A pool-cleaning robot sucks dirt through a slot in its floor, 150 mm wide and 37 mm long, and needs a flexible barrier ahead of that slot and another behind it, 120,000 pieces a year in all, so that suction reaches the pool floor instead of leaking in from front and rear. The robot's floor is 2.5 mm thick with its underside 14 mm above the pool floor; each barrier has its own through-slot there, 2 mm wide and 170.6 mm long, whose middle lies 5.5 mm from an upstanding collar on the inner side. Leaves and grit must still get under it, it must fold over steps and drains in both directions of travel, and it stays in chlorinated water.

The piece has one constant section, bends all its life and sits in pool water, so I extrude it in EPDM and cut it to 170 mm, which leaves 0.3 mm at each end of the slot.

A head 6 mm wide and 2 mm thick rests on the inner side of the floor and stays 2.5 mm clear of the collar. Below it a neck 2 mm wide fills the slot through the 2.5 mm floor. Under the floor the section steps out to 3.2 mm, then tapers. Pushed down from inside, the taper squeezes through and the step catches, so no screws or glue are needed.

The lip thins from 1.8 to 1.4 mm so that it folds easily either way. It ends 12.5 mm below the head's seat, which is 4 mm above the pool floor: most of the 14 mm gap is shut, and dirt still passes.

CAD program (CadQuery, mm):

```python
"""Skirt. Rubber strip beside the intake; its head lies on z = 0"""

import cadquery as cq

WALL = 2.5
SKIRT_LENGTH = 170
SKIRT_THICK = 2

# Half of the outline, on u >= 0
SKIRT_HALF = [(3, 2), (3, 0), (SKIRT_THICK / 2, 0), (SKIRT_THICK / 2, -WALL), (1.6, -WALL), (0.9, -WALL - 2), (0.7, -12.5)]

skirt = (
    cq.Workplane("YZ")
    .polyline(SKIRT_HALF + [(-u, v) for u, v in reversed(SKIRT_HALF)])
    .close()
    .extrude(SKIRT_LENGTH / 2, both=True)
)

result = skirt
```
